A vacuum bed is built from 12 hollow slats side by side. This part shuts their rear ends and lets each lower chamber into a manifold bolted on behind. Sizes are from the middle of the bed's underside.

1. Slat centres lie at ±38.1, ±114.3 and so on, at 76.2 pitch. The bed is 965.2 wide and its surface is at height 61.
2. Each slat has an M6 thread 28 either side of its centre, at height 17. Two more are at ±469.9.
3. The manifold's flat face covers heights 0 to 38. Its air holes are 18 in diameter, on the slat centres at height 22. Its own four screws enter the slat threads at ±142.3 and ±370.9.
4. Upper galleries, ±23.9 about each slat centre and from height 47 to 56, must be shut.
5. Clamps slide in from this end through 13 slots between and beside the slats, 22 wide with floors at height 47.
6. Vacuum reaches 160 mbar; 1,200 N of weight passes to the manifold.
7. Quantity: 200 a year.

This is a flat lid with many holes, so it is laser cut from 6 mm 6061, then countersunk and anodised.

The manifold lies over the screw heads, so 22 of the 26 screws are countersunk. An M6 countersink is 3.45 deep here, which leaves 2.55 under the head; that sets the 6 mm. The other four holes are plain, because the manifold's screws pass through them and clamp plate and manifold to the slats. Friction in that joint carries the weight.

Twelve 18 mm holes match the manifold's air holes. The upper edge is at 58, which covers the galleries by 2 and stays 3 below the bed's surface. Thirteen notches, 22 wide and down to 47, leave the clamp slots open. Between them stand tongues 54.2 wide, with 3.2 of sealing land beside each gallery. Bare metal would leak there, so both faces of the plate and all the screws are set in flange sealant. The notch floors have 2 mm radii.

The part in build123d (millimetres):

```python
"""Rear plate. Shuts the chambers, and lets each into the manifold, here called the apron.

Drawn lying flat: y is the height above the bed's underside, and z = 0 lies against the slats.
"""

import math
from typing import NamedTuple
from build123d import *

BED_DEPTH = 61
SLOT_PITCH = 76.2
SLOT_WIDTH = 22
SLOT_DEPTH = 14
SLATS = 12
SLAT_X = [(k - (SLATS - 1) / 2) * SLOT_PITCH for k in range(SLATS)]
SIDE_WIDTH = 25.4
SIDE_X = SLATS * SLOT_PITCH / 2
BED_HALF = SIDE_X + SIDE_WIDTH
BED_PLATE_T, BED_PLATE_H = 6, 58
PORT_X = 28
PORT_Z = 17
AIR_D, AIR_Z = 18, 22  # from each chamber into the apron
APRON_SCREW_X = [side * (SLAT_X[k] + PORT_X) for side in (-1, 1) for k in (7, 10)]
RELIEF_THREAD = 26.44
PITCH = {3: 0.5, 4: 0.7, 5: 0.8, 6: 1, 8: 1.25, 10: 1.5, RELIEF_THREAD: 1.814}
CLEAR = {3: 3.4, 4: 4.5, 5: 5.5, 6: 6.6, 8: 9}
COUNTERSINK = {4: 9, 5: 11.2, 6: 13.5}
REAMED_OFF = 0.2
Z = Vector(0, 0, 1)
BOTH = (-1, 1)


class Holes(NamedTuple):
    """Like holes: their mouths, their direction and their section."""
    points: list
    along: Vector
    d: float
    depth: float
    thread: bool = False
    blind: bool = False
    sink: float = 0
    bore: tuple = (0, 0)
    reamed: bool = False

    @property
    def core(self):
        if self.reamed:
            return round(self.d - REAMED_OFF, 1)
        if not self.thread:
            return self.d
        drill_step = 0.5 if self.d > 13 else 0.1
        return round(round((self.d - PITCH[self.d] + 0.01) / drill_step) * drill_step, 1)

    @property
    def drilled(self):
        return self.depth + self.blind * (2 * PITCH[self.d] if self.thread else self.reamed * 0.5)


def clear(points, along, m, depth):
    return Holes(points, along, CLEAR[m], depth)


def sunk(points, along, m, depth):
    return Holes(points, along, CLEAR[m], depth, sink=COUNTERSINK[m])


def drill(*patterns):
    """Cuts these holes into the part that is being built."""
    for h in patterns:
        r, core = h.d / 2, h.core / 2
        if h.sink:
            wall = [(h.sink / 2, 3), (h.sink / 2, 0), (r, r - h.sink / 2)]
        elif h.bore[0]:
            wall = [(h.bore[0] / 2, 3), (h.bore[0] / 2, -h.bore[1]), (r, -h.bore[1])]
        else:
            wall = [(r, 1.5)]
        wall += [(r, -h.depth)]
        if h.drilled > h.depth:
            wall += [(core, -h.depth), (core, -h.drilled)]
        wall += [(0, -h.drilled - h.blind * core / math.tan(math.radians(59))), (0, wall[0][1])]
        tool = Solid.revolve(Plane.XZ * outline(wall), 360, Axis.Z)
        with Locations(*[Plane(p, z_dir=-h.along) for p in h.points]):
            add(tool, mode=Mode.SUBTRACT)


class Via(NamedTuple):
    """A point that an arc of an outline passes through, between the corners before and after it."""
    x: float
    y: float


def contour(corners):
    """A closed wire through corners (x, y) or (x, y, radius)."""
    stops, count = [], len(corners)
    for k, corner in enumerate(corners):
        p = Vector(*corner[:2])
        if len(corner) == 2:
            stops.append((p, isinstance(corner, Via)))
            continue
        a, b = ((Vector(*corners[(k + step) % count][:2]) - p).normalized() for step in BOTH)
        half = math.radians(a.get_angle(b)) / 2
        leg, rise = corner[2] / math.tan(half), corner[2] / math.sin(half) - corner[2]
        stops += [(p + a * leg, False), (p + (a + b).normalized() * rise, True), (p + b * leg, False)]
    edges = []
    for k, (p, via) in enumerate(stops):
        (q, arc), (end, _) = stops[(k + 1) % len(stops)], stops[(k + 2) % len(stops)]
        if not via and arc:
            edges.append(Edge.make_three_point_arc(p, q, end))
        elif not via and (q - p).length > 1e-6:
            edges.append(Edge.make_line(p, q))
    return Wire(edges)


def outline(corners, *voids):
    """A face within these corners, less the voids."""
    face = Face(contour(corners), [v if isinstance(v, Wire) else contour(v) for v in voids])
    return face if face.normal_at().Z > 0 else -face


SIDE_PORT_X = SIDE_WIDTH / 2
BED_PORT_X = sorted([x + side * PORT_X for x in SLAT_X for side in BOTH] + [side * (SIDE_X + SIDE_PORT_X) for side in BOTH])
REAR_PLATE_SCREWS = sunk([(x, PORT_Z, BED_PLATE_T) for x in BED_PORT_X if min(abs(x - a) for a in APRON_SCREW_X) > 1], -Z, 6, BED_PLATE_T)


def bed_plate_outline():
    top = [(BED_HALF, BED_PLATE_H, 1)]
    for k in range(SLATS + 1):
        x, floor = SIDE_X - k * SLOT_PITCH, BED_DEPTH - SLOT_DEPTH
        top += [(x + SLOT_WIDTH / 2, BED_PLATE_H, 1), (x + SLOT_WIDTH / 2, floor, 2), (x - SLOT_WIDTH / 2, floor, 2), (x - SLOT_WIDTH / 2, BED_PLATE_H, 1)]
    return outline([(-BED_HALF, 0), (BED_HALF, 0), *top, (-BED_HALF, BED_PLATE_H, 1)])


with BuildPart() as plate:
    extrude(bed_plate_outline(), BED_PLATE_T)
    drill(REAR_PLATE_SCREWS, clear([(x, PORT_Z, 0) for x in APRON_SCREW_X], Z, 6, BED_PLATE_T), Holes([(x, AIR_Z, 0) for x in SLAT_X], Z, AIR_D, BED_PLATE_T))

result = plate.part
```
